A robot's base is a rectangular frame, and we need its two lengthwise members. The legs hang from the cross rails at front and rear, which are 40 mm square with centre lines 620 mm apart. Your part fits between them at the same height.

Each cross rail has a T-slot facing you: 8.2 mm open, lips 3 mm thick, 20 mm wide behind them. A 7 mm hole right through the cross rail, on your axis, lets a hex key in.

Lids are fastened on top. The floor's posts and two members under the waist are fastened below, all with M5, at places that will still shift as the electronics change. In the worst case about 174 N rests on the middle of each rail. It's an indoor machine.

Fastening places that still shift decide this one: a slotted profile takes sprung M5 nuts anywhere along its top and bottom, where a plain tube would need new holes each time. I use 40 mm profile in 6063-T6 with 8 mm slots, flush with the cross rails.

The length is 620 - 40 = 580 mm, sawn square. Each end has an M8 thread, 24 mm deep, in the profile's own 6.8 mm core, so no drilling is needed before tapping. An M8 button screw sits in it with its head in the cross rail's slot, and is tightened through the key hole. It pulls the slot's lips against the sawn end, without brackets in the corners.

Strength isn't the limit. 174 N at mid-span gives 174 x 580 / 4 = 25 N m, about 5 MPa in this section, and it sags by about 0.1 mm.

The part in OpenSCAD (millimetres):

```openscad
// Long rail.

$fn = 96;

CORE_6 = 5;
HIP_X = 310;
P40_SIZE = 40;
P40_SLOT = 8.2;
P40_LIP = 3;
P40_ROOM = 20;
P40_SHOULDER = 8.2;
P40_DEPTH = 13;
P40_FLOOR = 10.4;
P40_CORE = 6.8;
P40_CORNERS = 30;
RAIL_THREAD = 24;
RAIL_THREAD_D = 8;
LONG_RAIL_L = 2 * HIP_X - P40_SIZE;
eps = 0.01;

module profile_section() {
    half = P40_SIZE / 2;
    side = [
        [half + 1, P40_SLOT / 2],
        [half - P40_LIP, P40_SLOT / 2],
        [half - P40_LIP, P40_ROOM / 2],
        [half - P40_SHOULDER, P40_ROOM / 2],
        [half - P40_DEPTH, P40_FLOOR / 2]
    ];
    difference() {
        offset(r = P40_LIP) offset(delta = -P40_LIP)
            square(P40_SIZE, center = true);
        for (a = [0:90:270])
            rotate(a)
                polygon(concat(side, [for (i = [len(side) - 1:-1:0]) [side[i][0], -side[i][1]]]));
        circle(d = P40_CORE);
        for (x = [-1, 1], y = [-1, 1])
            translate([x, y] * P40_CORNERS / 2)
                circle(d = CORE_6);
    }
}

// Holes into a face whose z points out of the piece.
module drill(d, depth) {
    translate([0, 0, -depth])
        cylinder(d = d, h = depth + eps);
}

difference() {
    linear_extrude(height = LONG_RAIL_L, center = true)
        profile_section();
    for (end = [0, 180])
        rotate([end, 0, 0])
            translate([0, 0, LONG_RAIL_L / 2])
                drill(RAIL_THREAD_D, RAIL_THREAD);
}
```
